- Bare board for a regulator's control circuit. It joins six leads to a power stage beneath it.
- Datum: well centre, seen from the well's open mouth; x points away from the leads.
- Well at board level: 24.5 wide, ending at x = 26.9. It widens between x = -10.5 and -15.5 to 32.9. A rubber seal ends at x = -25.
- Supports: 5 mm round, at (-19, ±16.5) and (27, ±7).
- Power tangs, 3.2 x 0.61, rising 3.0 above the supports: long side along y at (-10.6, 0) and (21.6, ±7.1), along x at (10.8, -2.7).
- Signal tangs, 1.2 x 0.61, long side along y: (0, 0) and (21.6, 0).
- Leads: six stranded conductors, about 1.8 across, arriving at 4 pitch.
- Up to 12 A rms; about 116 °C.
- Resin is poured from the mouth and must fill the space below.
- 20,000 a year.

The outline follows the well about 0.7 mm inside its wall, so resin can run down all round. The board is 48.7 mm long and 23 mm wide, with ears 31.4 mm across at the lead end. Ears and far end overlap the four supports.

Resin rising from below would trap air under so large a plate, so two 2 mm vents pierce the middle.

FR4 of 1.6 mm leaves 1.4 mm of each tang standing proud for solder. The slots are 1.0 mm wide and 0.7 mm longer than their tangs, since six tangs have to enter together. The lead holes are 2.15 mm, in a row at x = -19.5. Their 4.2 mm pitch leaves 2 mm between holes for pads and insulation.

The board is etched with heavy copper for the 12 A paths, then drilled and routed. Its corners are rounded to 1.5 mm.

CAD program (CadQuery, mm):

```python
"""Control board."""

import cadquery as cq

RMS_AMPS = 11.2
WELL_L = 54.6
WELL_W = 25.2
BAY_W, BAY_END, BAY_RUNOUT = 33.6, -15.5, -10.5
LEAD_PITCH = 4
LEADS = {"TACH": 0.02, "SENSE": 0.02, "BAT": RMS_AMPS, "GND": RMS_AMPS, "AC1": RMS_AMPS, "AC2": RMS_AMPS}  # amps
LEAD_Y = {net: LEAD_PITCH * ((len(LEADS) - 1) / 2 - i) for i, net in enumerate(LEADS)}
STRAP_W = 7
TANG_W = 3.2
GATE_TANG_W = 1.2
SHUNT_X = 10.8
TANG_ASIDE = 10.8
BATTERY_X = -10.6
COIL_Y = 7.1
GROUND_Y = 2.7
BATTERY_STRAP, COIL_STRAP = (7.9, 2 * COIL_Y + STRAP_W, TANG_W), (22.9, STRAP_W, TANG_W)
GROUND_STRAP, GATE_STRAP = (4.5, 14.6, TANG_W), (2.7, 3.6, GATE_TANG_W)
STRAPS = {"BAT": (BATTERY_STRAP, BATTERY_X, 0, 0), "GND": (GROUND_STRAP, SHUNT_X, GROUND_Y, 90),
          "AC1": (COIL_STRAP, SHUNT_X + TANG_ASIDE, COIL_Y, 180), "AC2": (COIL_STRAP, SHUNT_X + TANG_ASIDE, -COIL_Y, 180),
          "GATE1": (GATE_STRAP, SHUNT_X - TANG_ASIDE, 0, 0), "GATE2": (GATE_STRAP, SHUNT_X + TANG_ASIDE, 0, 180)}
BOARD_T = 1.6
BOARD_R = 1.5
BOARD_FRONT = -22.5
BOARD_GAP = 1.1
PAD_PITCH, LEAD_HOLE, LEAD_X, SLOT_W, SLOT_PLAY = 4.2, 2.15, -19.5, 1, 0.7
PAD_Y = {net: y * PAD_PITCH / LEAD_PITCH for net, y in LEAD_Y.items()}
VENT_D, VENTS = 2, [(4.5, 2.4), (16.5, -2.6)]  # let the air out from under the board as the resin rises


def both_sides(half):
    return [(x, -y) for x, y in half] + half[::-1]


def board_blank(thickness=BOARD_T):
    """The control board's outline, which follows the well, and its vents."""
    ear, side = BAY_W / 2 - BOARD_GAP, WELL_W / 2 - BOARD_GAP
    return (
        cq.Workplane("XY")
        .polyline(both_sides([(BOARD_FRONT, ear), (BAY_END - BOARD_GAP / 2, ear), (BAY_RUNOUT - BOARD_GAP / 2, side),
                              (WELL_L / 2 - BOARD_GAP, side)]))
        .close()
        .extrude(thickness)
        .edges("|Z")
        .fillet(BOARD_R)
        .pushPoints([(x, -y) for x, y in VENTS])
        .circle(VENT_D / 2)
        .cutThruAll()
    )


board = (
    board_blank()
    .pushPoints([(LEAD_X, y) for y in PAD_Y.values()])
    .circle(LEAD_HOLE / 2)
    .cutThruAll()
)
for (*_, tang_w), x, y, angle in STRAPS.values():
    board = board.pushPoints([(x, -y)]).slot2D(tang_w + SLOT_PLAY, SLOT_W, angle + 90).cutThruAll()

result = board
```
